A spraying drone's pod is made of two thin plastic halves that meet edge to edge on a flat seam. This piece joins them along one rear flank.

Datum: the seam plane, with x forward along the pod's centreline.
- Outside half width of the pod at x = −1060, −950, −800, −600 and −400 mm: 288, 372, 414, 436 and 442 mm.
- Both walls are 4.6 mm thick and lean inward by 3° away from the seam.
- The neighbouring joining pieces meet this one at x = −1050 and x = −510.
- The lower half is in place first; the upper one is then lowered on and must be guided into line.
- Load: about 200 N, this piece's share of the pod's weight in a 4.7 g landing.
- Nothing may show outside. Sun and rain.
- One piece should serve either flank; 60 a year.

The piece is a strap behind the seam that laps each half by 14 mm. It spans 539 mm along x and about 570 mm along its curve, so one lap gives about 8,000 mm² of bond, and 200 N is only 0.03 MPa. The lap is set by guiding the upper rim, not by strength.

Its outer face follows the pod's inner skin with 0.15 mm for adhesive. The part above the seam leans inward, so it leads the upper half into place. It is 3 mm thick.

I mirror the shape about the seam plane. Both walls lean alike, so the strap fits both, and turned over it serves the other flank. Each end stops 0.5 mm short of its joint, which leaves 1 mm between neighbours.

Sintered PA12 suits a long piece curved in two directions at 60 a year, as it needs no mould.

The model, in build123d:

```python
"""Rear strip."""

import functools
import math
from bisect import bisect
from itertools import accumulate
from build123d import *

POD_ROWS = [  # x, half width, height, depth
    (-1128, 0, 0, 0), (-1112, 165, 80, 205), (-1060, 288, 200, 312), (-950, 372, 335, 326), (-800, 414, 445, 310), (-600, 436, 522, 289),
    (-400, 442, 566, 268), (-200, 442, 586, 247), (0, 438, 574, 226), (200, 428, 533, 205), (400, 408, 464, 184), (600, 372, 371, 163),
    (800, 312, 256, 140), (1000, 210, 126, 104), (1100, 126, 60, 62), (1160, 0, 0, 0)]
FULL_TOP, FULL_BOTTOM, DRAFT = 2.3, 4.5, 3
POD_WALL = 4.6
BOND = 0.15
STRIP_LAP = 14
STRIP_T = 3
STRIP_GAP = 1
STRIP_JOINTS = (-1050, -510, 30, 560)
TAIL_X, NOSE_X = POD_ROWS[0][0], POD_ROWS[-1][0]


def sin(degrees):
    return math.sin(math.radians(degrees))


def through(ts, vs):
    """The natural cubic spline through the values vs at ts, as a function."""
    n, h = len(ts), [b - a for a, b in zip(ts, ts[1:])]
    lead, rest, bow = [1.0] * n, [0.0] * n, [0.0] * n
    for i in range(1, n - 1):
        f = h[i - 1] / lead[i - 1] if i > 1 else 0
        lead[i] = 2 * (h[i - 1] + h[i]) - f * h[i - 1]
        rest[i] = 6 * ((vs[i + 1] - vs[i]) / h[i] - (vs[i] - vs[i - 1]) / h[i - 1]) - f * rest[i - 1]
    for i in range(n - 2, 0, -1):
        bow[i] = (rest[i] - h[i] * bow[i + 1]) / lead[i]

    def at(t):
        i = min(max(bisect(ts, t) - 1, 0), n - 2)
        a, b = (ts[i + 1] - t) / h[i], (t - ts[i]) / h[i]
        return a * vs[i] + b * vs[i + 1] + ((a ** 3 - a) * bow[i] + (b ** 3 - b) * bow[i + 1]) * h[i] ** 2 / 6
    return at


def station(x):
    return math.acos(1 - 2 * (x - TAIL_X) / (NOSE_X - TAIL_X))


HALF, HIGH, DEEP = (through([station(r[0]) for r in POD_ROWS], [r[i] for r in POD_ROWS]) for i in (1, 2, 3))


def skin_point(along, turn, side):
    """along runs from 0 at the tail to pi at the nose, turn from 0 on the left to pi on the right; side is 1 above the seam and -1 below."""
    n, high = (FULL_TOP, HIGH(along)) if side > 0 else (FULL_BOTTOM, DEEP(along))
    r = (abs(math.cos(turn)) ** n + abs(math.sin(turn)) ** n) ** (-1 / n)
    z = high * r * math.sin(turn)
    return TAIL_X + (NOSE_X - TAIL_X) * (1 - math.cos(along)) / 2, (HALF(along) - z * sin(DRAFT)) * r * math.cos(turn), side * z


def skin_offset(along, turn, side, out):
    p, a, b = (skin_point(along + s, turn + t, side) for s, t in ((0, 0), (1e-5, 0), (0, 1e-5)))
    a, b = ([v - u for u, v in zip(p, q)] for q in (a, b))
    normal = (a[1] * b[2] - a[2] * b[1], a[2] * b[0] - a[0] * b[2], a[0] * b[1] - a[1] * b[0])
    return [u - side * out * v / math.hypot(*normal) for u, v in zip(p, normal)]


def solve(rising, low, high):
    for _ in range(30):
        middle = (low + high) / 2
        low, high = (middle, high) if rising(middle) < 0 else (low, middle)
    return middle


def skin_section(x, side, out, skirt):
    points = []
    for turn in (k * math.pi / 24 for k in range(25)):
        along = solve(lambda s: skin_offset(s, turn, side, out)[0] - x, 0.001, math.pi - 0.001)
        points.append(Vector(x, *skin_offset(along, turn, side, out)[1:]))
    for k in (0, -1):
        points[k] = Vector(x, points[k].Y + math.copysign(sin(DRAFT), points[k].Y) * (skirt + side * points[k].Z), -side * skirt)
    return Wire([Edge.make_spline(points, parameters=list(range(25))), Edge.make_line(points[-1], points[0])])


@functools.cache
def pod_body(side, out, skirt=1):
    """Half of the pod as a solid, its skin moved outward by out; it reaches a little past the seam."""
    steps = [0.035 + (math.pi - 0.095) * k / 400 for k in range(401)]
    run = [0, *accumulate(math.dist(skin_point(a, math.pi / 4, side), skin_point(b, math.pi / 4, side)) + 900 * (b - a) for a, b in zip(steps, steps[1:]))]
    along = through(run, steps)
    return Solid.make_loft([skin_section(skin_offset(along(run[-1] * k / 59), math.pi / 4, side, out)[0], side, out, skirt - out / 20) for k in range(60)])


def seam_strip(start, end, inner=0):
    """A length of the strap behind the seam, from y = inner to the left. Bonded into the tub first, it leads the shell's rim into line and laps both."""
    with BuildPart() as strap:
        with Locations((start + STRIP_GAP / 2, inner, 0)):
            Box(end - start - STRIP_GAP, 1000, STRIP_LAP, align=Align.MIN)
        add(pod_body(1, -POD_WALL - BOND), mode=Mode.INTERSECT)
        add(pod_body(1, -POD_WALL - BOND - STRIP_T), mode=Mode.SUBTRACT)
        mirror(about=Plane.XY)
    return strap.part


result = seam_strip(*STRIP_JOINTS[:2])
```
